- Lower shell of the round housing that protects a drone's 5.8 GHz video antenna. It must let the signal through.
- Datum: the shell's flat underside is z 0, on the antenna's axis.
- Antenna: an 8 mm stem up the middle, from z -2.5 to z 5.5. Its wire loops, 23.4 mm across, start at z 6.
- Below: the socket's nut, 8 mm across flats (9.2 over corners), top at z -3.4, on a 10.2 mm washer with its top at z -5. The shell should shroud the joint but touch neither.
- Above: a ring, 30.6 mm outside and 28.2 inside, whose lower edge sits at z 2.3. It must centre itself on the shell.
- Load: knocks from grass and branches in crashes.
- Production: 3,000 a year.

A shell that radio waves cross and that survives knocks suits polycarbonate, moulded with the parting line at the rim. Every surface is round and opens up or down, so there are no slides.

The dish is 30.6 mm across with a 1.2 mm floor, and its lower edge is bevelled. A lip 1 mm high stands inside the rim with 0.1 mm of room all round. It centres the ring and hides the bond.

A sleeve runs down round the stem and 2 mm past its end, to z -4.5. Its bore of 8.2 mm fits the stem and gives length for the adhesive. The lowest 1.6 mm opens to 9.9 mm, which clears the nut's corners by 0.3 mm and its top by 0.5 mm. The sleeve ends 0.5 mm above the washer, so the antenna can be screwed fully home before the shell touches anything.

CAD program (FreeCAD, mm):

```python
"""Antenna base. z from the shell's flat underside; the sleeve hangs below it."""

import FreeCAD as App
import Part
from FreeCAD import Vector

PLATE_T = 1.5
ROOF_Z = 70
ROOF_TOP = ROOF_Z + PLATE_T
MOULD_GAP = 0.1
MUSHROOM_Z = 77
BAND_Z = 79.3
BAND_R = 15.3
RADOME_WALL = 1.2
STEM_D = 8
RADOME_LIP = BAND_R - RADOME_WALL - MOULD_GAP


def turned(profile):
    """A solid of revolution about z from (radius, z) points."""
    points = [Vector(r, 0, z) for r, z in profile]
    face = Part.Face(Part.makePolygon(points + points[:1]))
    return face.revolve(Vector(0, 0, 0), Vector(0, 0, 1), 360)


high, wall, hub, skirt = BAND_Z - MUSHROOM_Z, RADOME_WALL, STEM_D / 2 + MOULD_GAP, ROOF_TOP + 1 - MUSHROOM_Z
result = turned([(hub + 0.04, skirt + 1.7), (hub + 0.8, skirt + 1.6), (hub + 0.85, skirt), (hub + 1.9, skirt), (hub + 2.1, -1), (hub + 3.1, 0), (BAND_R - 1.5, 0), (BAND_R, high - 0.8), (BAND_R, high),
                 (RADOME_LIP, high), (RADOME_LIP, high + 1), (BAND_R - 2.3, high + 1), (BAND_R - 2.4, wall), (hub + 0.3, wall), (hub, wall - 0.3)])

Part.show(result)
```
